Design the cover that hides a tap's valve insert between the body and the handle. Heights are from the body's flat boss face, on the valve's axis; the boss is about 29 mm across at its sides.

The insert has a 24 mm collar: a plain rim to 1 mm, then an M24 x 1 male thread to 5 mm. Above it is a hexagon, 17 mm across flats, to 11 mm, and then a 10 mm neck to 19.5 mm, from which a 7.6 mm spindle rises to the handle. The handle's hub, 13.2 mm across, turns above 25.5 mm, so stay below 24 mm. The hexagon's flats and corners should not be seen from above.

A plumber takes the cover off by hand to reach the hexagon, so it bears only finger torque. It lives in splashes beside polished brass, and 400 are wanted yearly.

A round, threaded cover at 400 a year is a bar-turning job: CW617N brass, which cuts cleanly, polished to match its neighbours.

It screws onto the collar and comes down on the boss face. A 24.4 mm counterbore, 1.2 mm deep, clears the plain rim. The thread runs from there to 5.5 mm, so it covers the collar's thread to the top, and a 2 mm relief lets the tool run out. The wall at the relief is (28 − 24.4) / 2 = 1.8 mm.

Above, a 23 mm bore clears the hexagon's 19.6 mm corners. The dome closes to a 16.5 mm hole, smaller than the hexagon but 4.45 mm clear of the spindle all round. The hole keeps a short straight lip, so there is no knife edge.

The cover is 21.5 mm high, 4 mm below the hub. A 31 mm bead at the foot gives the fingers a hold. The 29.5 mm foot overhangs the boss by about 0.3 mm at its sides.

The part in CadQuery (millimetres):

```python
"""Shroud."""

import cadquery as cq

CAP_D = 24
BREAK = 0.3  # on machined edges
WORKS_RIM = 1
SHROUD_D, SHROUD_H, SHROUD_HOLE, SHROUD_LIP, DOME_H, DOME_R = 28, 21.5, 16.5, 1, 8, 8.5
SHROUD_FOOT, BEAD_D, BEAD_CREST, BEAD_H, BEAD_R = 29.5, 31, 1.5, 3.5, 2.1
SHROUD_BORE, SHROUD_THREAD, RELIEF_D, RELIEF_W, VAULT_R = 23, 5.5, 24.4, 2, 9.5
COUNTERBORE = WORKS_RIM + 0.2  # clears the headwork's rim

r, hole, bore, dome = SHROUD_D / 2, SHROUD_HOLE / 2, SHROUD_BORE / 2, SHROUD_H - DOME_H
shroud = (
    cq.Workplane("XZ")
    .moveTo(SHROUD_FOOT / 2, 0)
    .radiusArc((BEAD_D / 2, BEAD_CREST), -BEAD_R)
    .radiusArc((r, BEAD_H), -BEAD_R)
    .lineTo(r, dome)
    .radiusArc((hole + BREAK, SHROUD_H), -DOME_R)
    .lineTo(hole, SHROUD_H - BREAK)
    .lineTo(hole, SHROUD_H - SHROUD_LIP)
    .radiusArc((bore, dome), VAULT_R)
    .lineTo(bore, SHROUD_THREAD + RELIEF_W)
    .lineTo(RELIEF_D / 2, SHROUD_THREAD + RELIEF_W)
    .lineTo(RELIEF_D / 2, SHROUD_THREAD)
    .lineTo(CAP_D / 2, SHROUD_THREAD)
    .lineTo(CAP_D / 2, COUNTERBORE + 0.2)
    .lineTo(RELIEF_D / 2, COUNTERBORE)
    .lineTo(RELIEF_D / 2, 0)
    .close()
    .revolve(360, (0, 0, 0), (0, 1, 0))
)

result = shroud
```
